Under the power outlet of a motor this piece keeps water jets and oil from the phase wires, at frame temperatures near 90 °C; 60,000 are made a year. Places are from the outlet's centre, x toward the motor's flange, on the flat side of the housing: a joint between two housing parts crosses at -8.6 mm, a wire window reaches from -5.2 to -1.2 mm, and an earth terminal 5.5 mm across lies at (0.2, -9). The cover, 29.4 x 28 mm with 1.8 mm walls and one rear corner cut off, lands 0.8 mm up on 4.4 mm stops at (11.8, ±10), (-11.8, 10) and (-11.8, -6.3), and its 6.2 mm lead runs 4.2 mm up at y = 1.5, with an 8 mm hexagon ferrule from 7.7 to 11.2 mm and an arched notch of 4.05 mm radius from 12.3 mm on. Inside the cover a cross wall, from -7.5 to -5.9 mm, comes down to the same 0.8 mm and closes the room toward the rear.

The housing joint at -8.6 mm must stay outside the sealed room. The opening in the rubber therefore ends at -5.5 mm, which leaves 3.1 mm of gasket ahead of the joint for the cover's cross wall to press on, and more rubber lies over the joint itself.

The opening is 24 mm wide, enough for the window and the earth terminal, which has to sit on bare metal. It runs on as an 8 mm slot under the ferrule, whose lower flat is only 0.2 mm above the housing.

The sheet part is 1 mm thick, squeezed to 0.8 mm, and stands 0.4 mm past the cover's edge. Holes of 4.8 mm let the cover's stops through.

A collar for the lead is moulded on, so there is no seam between the two seals. Its 5.9 mm bore grips the 6.2 mm jacket, its arch is 0.15 mm larger than the notch, and it runs out to 17.7 mm, past the cover. NBR stands the oil and the heat.

The model, in OpenSCAD:

```openscad
// Outlet gasket.

$fn = 96;
eps = 0.01;

STOP_ROOM = 0.2;
OUTLET_L = 29.4;
OUTLET_W = 28;
OUTLET_R = 2.5;
OUTLET_CUT = [6.3, 4.6];
OUTLET_WALL = 1.8;
OUTLET_SCREWS = [[11.8, 10], [11.8, -10], [-11.8, 10], [-11.8, -6.3]];
OUTLET_GASKET_T = 1;
LEAD_Y = 1.5;
LEAD_Z = 4.2;
COLLAR_R = 4.2;
COLLAR_SPAN = [12.3, 17.7];
COLLAR_ROUND = 0.7;
DAM_X = -5.8;  // a wall keeps the seal ahead of the frame's joint
OUTLET_STOP_R = 2.2;
POWER_D = 6.2;
LEAD_GRIP = 0.3;  // off the bores that seal on the jackets
POWER_FERRULE = [8, 7.7, 3.5];
FERRULE_PLAY = 0.1;
ANCHOR_T = 1.1;
JACKET_END = [POWER_FERRULE[1] - FERRULE_PLAY - ANCHOR_T, LEAD_Y, LEAD_Z];  // in the outlet

function unit(v) = v / norm(v);
function xy(p) = [p[0], p[1]];

// The points of an arc of radius r in the corner p, between its neighbours a and b.
function corner(a, p, b, r) =
    let (
        u = unit(a - p),
        v = unit(b - p),
        half = acos(u * v) / 2,
        middle = unit(u + v),
        centre = p + middle * r / sin(half),
        turn = sign(u[1] * v[0] - u[0] * v[1]),
        facing = atan2(-middle[1], -middle[0]),
        steps = ceil($fn * (90 - half) / 180)
    )
    [for (i = [0 : steps])
        let (t = facing + turn * (90 - half) * (2 * i / steps - 1))
        centre + r * [cos(t), sin(t)]];

// A flat outline through [x, y] or [x, y, corner radius].
module outline_of(points) {
    n = len(points);
    polygon([for (i = [0 : n - 1])
        let (p = points[i])
        each len(p) == 3
            ? corner(xy(points[(i + n - 1) % n]), xy(p), xy(points[(i + 1) % n]), p[2])
            : [p]]);
}

// The rubber round a lead, rounded at its outer end; lead is the place of the jacket's end.
module collar(r, span, lead) {
    y = lead[1];
    top = lead[2] + r;

    // the sloping sides run on below the base, which is then cut flat
    module arch() {
        outline_of([
            [y - r - 0.5, -top],
            [y + r + 0.5, -top],
            [y + r - 0.1, top, r - 0.3],
            [y - r + 0.1, top, r - 0.3]
        ]);
    }

    intersection() {
        hull() {
            translate([span[0], 0, 0])
                rotate([90, 0, 90])
                    linear_extrude(span[1] - span[0] - COLLAR_ROUND)
                        arch();
            for (i = [1 : 24]) {
                a = i * 90 / 24;
                translate([span[1] - COLLAR_ROUND * (1 - sin(a)) - eps, 0, 0])
                    rotate([90, 0, 90])
                        linear_extrude(eps)
                            offset(delta = -COLLAR_ROUND * (1 - cos(a)))
                                arch();
            }
        }
        translate([span[0] - 1, y - 2 * r, 0])
            cube([span[1] - span[0] + 2, 4 * r, top + 1]);
    }
}

// Stretched over the lead's jacket.
module collar_bore(d, span, lead) {
    translate([span[0] - eps, lead[1], lead[2]])
        rotate([0, 90, 0])
            cylinder(h = span[1] - span[0] + 2 * eps, d = d - LEAD_GRIP);
}

// One corner is cut off for the encoder lead.
module outlet_outline(inset = 0) {
    x = OUTLET_L / 2 - inset;
    y = OUTLET_W / 2 - inset;
    r = max(OUTLET_R - inset, 0.8);
    outline_of([
        [x, y, r],
        [-x, y, r],
        [-x, OUTLET_CUT[1] - y - 0.5 * inset, r],
        [OUTLET_CUT[0] - x - 0.6 * inset, -y, r],
        [x, -y, r]
    ]);
}

// Open over the window, the earth's screw and under the ferrule.
module window() {
    x = JACKET_END[0];
    y = OUTLET_W / 2 - OUTLET_WALL - 0.2;
    half = POWER_FERRULE[0] / 2;
    end = POWER_FERRULE[1] + POWER_FERRULE[2] + FERRULE_PLAY;
    outline_of([
        [DAM_X + 0.3, y, 2],
        [DAM_X + 0.3, -y, 2],
        [x, -y, 2],
        [x, LEAD_Y - half, 1],
        [end, LEAD_Y - half, 0.5],
        [end, LEAD_Y + half, 0.5],
        [x, LEAD_Y + half, 1],
        [x, y, 2]
    ]);
}

difference() {
    union() {
        linear_extrude(OUTLET_GASKET_T)
            difference() {
                outlet_outline(-0.4);
                window();
                for (p = OUTLET_SCREWS)
                    translate(p)
                        circle(OUTLET_STOP_R + STOP_ROOM);
            }
        collar(COLLAR_R, COLLAR_SPAN, JACKET_END);
    }
    collar_bore(POWER_D, COLLAR_SPAN, JACKET_END);
}
```
